- Carries a vertical motorised slide that lifts an inking head.
- Datum: middle of the lower edge, on the face toward the slide; x to the right, y up.
- Slide: flange 86 mm wide and 8 mm thick, lying flat on that face, with M5 screws at x ±37, y 9 and 129.
- Foot plate below: M5 clearance holes at x ±20, 6 mm behind the face.
- Stiffening plate behind: 12 mm thick, 160 mm high, centred at x 39, with M5 threads in its edge at y 45 and 100. Nothing may stand proud under the slide.
- Cable clip on the right edge: one M4 screw at y 159, 6 mm behind the face.
- Load: if the head's inking disc jams, 1,400 N vertically, 31 mm in front of the face at x -100.
- Clean indoor air with traces of ink; 60 a year.

About the plate's middle, a jam bends it forward by 1,400 N × 37 mm = 52 N m and sideways by 1,400 N × 100 mm = 140 N m. At 12 mm thick and 90 mm wide, less two 5 mm holes, it sees 27 + 11 = 38 MPa, even without the stiffener's help. The thickness also centres the edge threads: 5 mm holes, 6 mm behind the face, keep 3.5 mm of metal on either side.

It is 6061-T6, milled from a block in two set-ups, so that the slide's face is flat, and anodised. The height of 179 mm leaves 20 mm above the cable clip.

Four through holes are tapped M5 for the slide. The two screws into the stiffener come from the slide's side, so their heads lie in counterbores 5.5 mm deep, under the flange. Two M5 threads, 15 mm deep, enter the lower edge, and one M4 thread the right edge. These edge holes are drilled in a jig, which saves clamping the piece on end at every hole.

The part in FreeCAD (millimetres):

```python
"""Stand upright."""

import math
import FreeCAD as App
import Part
from FreeCAD import Vector

CLEAR = {2.5: 2.9, 3: 3.4, 4: 4.5, 5: 5.5, 6: 6.6, 8: 9}
SINK = {2.5: 5.2, 3: 6.5, 4: 8, 5: 10, 6: 11, 8: 15}  # counterbores
SLIDE_H = 64
SLIDE_HEAD = 50
SLIDE_END = 10
SLIDE_HOLES = 74
TABLE_L = 60
SLIDES = {"Short": (80, 5), "Long": (300, 10), "Tray": (500, 10)}  # stroke, lead
LIFT_TOP = 265
STAND_W = 90
STAND_T = 12
STAND_H = 179
STAND_SCREWS = (-20, 20)
GUSSET_SCREWS = (45, 100)
STAND_CLIP = 159  # up the upright's edge


def slide_length(kind):
    return SLIDE_HEAD + TABLE_L + SLIDES[kind][0] + SLIDE_END


def slide_holes(kind):
    return [(x, y * SLIDE_HOLES / 2) for x in (SLIDE_HEAD + 10, slide_length(kind) - 20) for y in (-1, 1)]


def hole(d, z, points, plane=App.Placement()):
    z0, z1 = sorted(z)
    return [
        Part.makeCylinder(d / 2, z1 - z0, Vector(x, y, z0)).transformed(plane.toMatrix())
        for x, y in points
    ]


def sunk(screw, z, points):
    """Clearance holes from z[0] to z[1], counterbored at z[0] for a cap screw's head."""
    head = (z[0], z[0] + math.copysign(screw + 0.5, z[1] - z[0]))
    return hole(CLEAR[screw], z, points) + hole(SINK[screw], head, points)


ACROSS = App.Placement(Vector(), App.Rotation(Vector(1, 0, 0), 90))  # x and z; its own z runs along -y
ALONG = App.Placement(Vector(), App.Rotation(Vector(1, 1, 1), 120))  # y and z; its own z runs along x
GUSSET_U = (STAND_W - STAND_T) / 2
STAND_Z = SLIDE_H + STAND_T  # the top of the stand's foot

upright = Part.makeBox(STAND_W, STAND_H, STAND_T, Vector(-STAND_W / 2, 0, -STAND_T))
holes = hole(5, (-STAND_T, 0), [(y, LIFT_TOP - STAND_Z - x) for x, y in slide_holes("Short")])
holes += sunk(5, (0, -STAND_T), [(GUSSET_U, z) for z in GUSSET_SCREWS])
holes += hole(5, (-15, 0), [(u, -STAND_T / 2) for u in STAND_SCREWS], ACROSS)
holes += hole(4, (STAND_W / 2 - 12, STAND_W / 2), [(STAND_CLIP, -STAND_T / 2)], ALONG)

result = upright.cut(holes).removeSplitter()
Part.show(result)
```
